A drone stands on four round tube legs, 8 mm outside and 6 mm inside. A soft silicone foot is stretched over the bottom of each, with an 8 mm thick sole under the tube's end. In a hard landing a leg presses on its sole with 320 N, and the bare tube would cut into the rubber like a punch.

We want something between the two that spreads the load, stays with the leg when a foot is changed, and lets the foot slide on as before. It sees wet grass and grit. That's 400 pieces a year.

The tube's end has only 22 mm² of metal, so 320 N would press on the rubber at 14.6 MPa, along a thin ring. A closed end as wide as the tube offers 50 mm² and brings that down to 6.4 MPa.

So the piece is a disc 8 mm across and 1 mm thick with a stem. The disc is flush with the tube, and the foot slides over it. The stem is 5.6 mm across, 0.2 mm clear all round for glue, and reaches 5 mm up the bore, with a 0.4 mm chamfer to start it.

The rubber pushes the disc's middle up into the bore with about 180 N, which shears the 1 mm disc at roughly 10 MPa. I print it solid in ASA for that reason, with no hollow infill. ASA also stands the weather.

The model, in build123d:

```python
"""Leg plug. Shuts the leg's end, so that the tube presses on the whole sole and doesn't cut it"""

from build123d import *

FIT = 0.2  # play a side on printed pieces
LEG = 8
LEG_WALL = 1
LEG_PLUG_HEAD = 1
LEG_PLUG_LEN = 5
UP = (Align.CENTER, Align.CENTER, Align.MIN)

with BuildPart() as plug:
    Cylinder(LEG / 2, LEG_PLUG_HEAD, align=UP)
    Cylinder(LEG / 2 - LEG_WALL - FIT, LEG_PLUG_HEAD + LEG_PLUG_LEN, align=UP)
    chamfer(plug.edges().sort_by(Axis.Z)[-1], 0.4)

result = plug.part
```
